Four lithium cells form the battery of a small robot, and a frame at each end holds them together. Datum: the pack's long axis, at the cells' end faces.
- Cells: 18.4 mm across, 65 mm long, side by side in a two by two block, glued in. Neighbours differ in polarity, so their cans must not touch. The last 1.2 mm of a cell's length is its positive cap, 6.6 mm across, with an insulating ring 0.3 mm thick round it on the can's end.
- Three nickel-plated steel strips, 8 mm wide and 0.2 mm thick, join the cells in series and are welded on: two at the rear end and one at the front. The front's other groove takes two separate tabs, 8 mm long, which are the pack's poles; a fourth strip there would short the pack. An insulating sheet then covers each end.
- A protection board, 62x20x3.4, lies on one side of the pack.
- Room: 53 mm between two motors, including that board, and 41.4 mm in height, under the lid's rear edge. A shrink sleeve, 0.15 mm thick, goes round pack and board and needs its room too.
- The same frame should serve both ends, whichever way the strips run.
- 80 a year. The robot falls off steps now and then.

Keeping the cans apart sets the pitch. At 20 mm, with pockets 18.8 mm across, a web of 1.2 mm stands between each two cells. The outside is then 41 mm square with 2 mm corners. With the sleeve the pack is 41.3 mm high, which leaves only 0.1 mm under the lid's rear edge, so a frame that prints taller than 41 mm is sanded down to it. With the board's 3.4 mm as well it is 44.7 mm wide, which fits the 53 mm between the motors.

The pockets are 8 mm deep, enough to glue the cells and hold them in line in a fall while most of each can stays bare. A 1.2 mm lip stops the cells' negative ends. It does not stop the positive ones: their caps stand over the grooves, and the rings round them end 0.9 mm short of the lip. While the glue sets, a plastic bar 1.2 mm thick in each groove, with the frame on a flat table, keeps the caps level with the other cells' ends.

Two grooves, 9 mm wide, run right through the lip. The strips lie in them on the cells and below the outer face, so the insulating sheet sits flat. Because the frame is square, it can be turned by 90 degrees to run the strips the other way, and one design serves both ends.

It is printed in PETG with its pockets up, a material that does not conduct and takes glue.

The model, in build123d:

```python
"""Cell frame."""

from build123d import *

PLAY = 0.2
LEAD_IN = 0.5
CELL_D = 18.4
CELL_PITCH = 20
FRAME_W = 41
FRAME_R = 2
FRAME_LIP = 1.2
FRAME_DEPTH = 8
STRIP_W = 8
MAX = (Align.CENTER, Align.CENTER, Align.MAX)


def bore(d, depth, mouth=LEAD_IN):
    """A hole that goes down from each active location, with a chamfer or countersink at its mouth."""
    Cylinder(d / 2, depth, align=MAX, mode=Mode.SUBTRACT)
    Cone(d / 2, d / 2 + mouth, mouth, align=MAX, mode=Mode.SUBTRACT)


# takes the ends of four cells, with a web between each two; the nickel strips lie in its two grooves
with BuildPart() as frame:
    with BuildSketch(Plane.XY.offset(-FRAME_LIP)):
        RectangleRounded(FRAME_W, FRAME_W, FRAME_R)
    extrude(amount=FRAME_LIP + FRAME_DEPTH)
    with Locations((0, 0, FRAME_DEPTH)), GridLocations(CELL_PITCH, CELL_PITCH, 2, 2):
        bore(CELL_D + 2 * PLAY, FRAME_DEPTH, 0.3)
    with GridLocations(0, CELL_PITCH, 1, 2):
        Box(FRAME_W, STRIP_W + 1, FRAME_LIP, align=MAX, mode=Mode.SUBTRACT)

result = frame.part
```
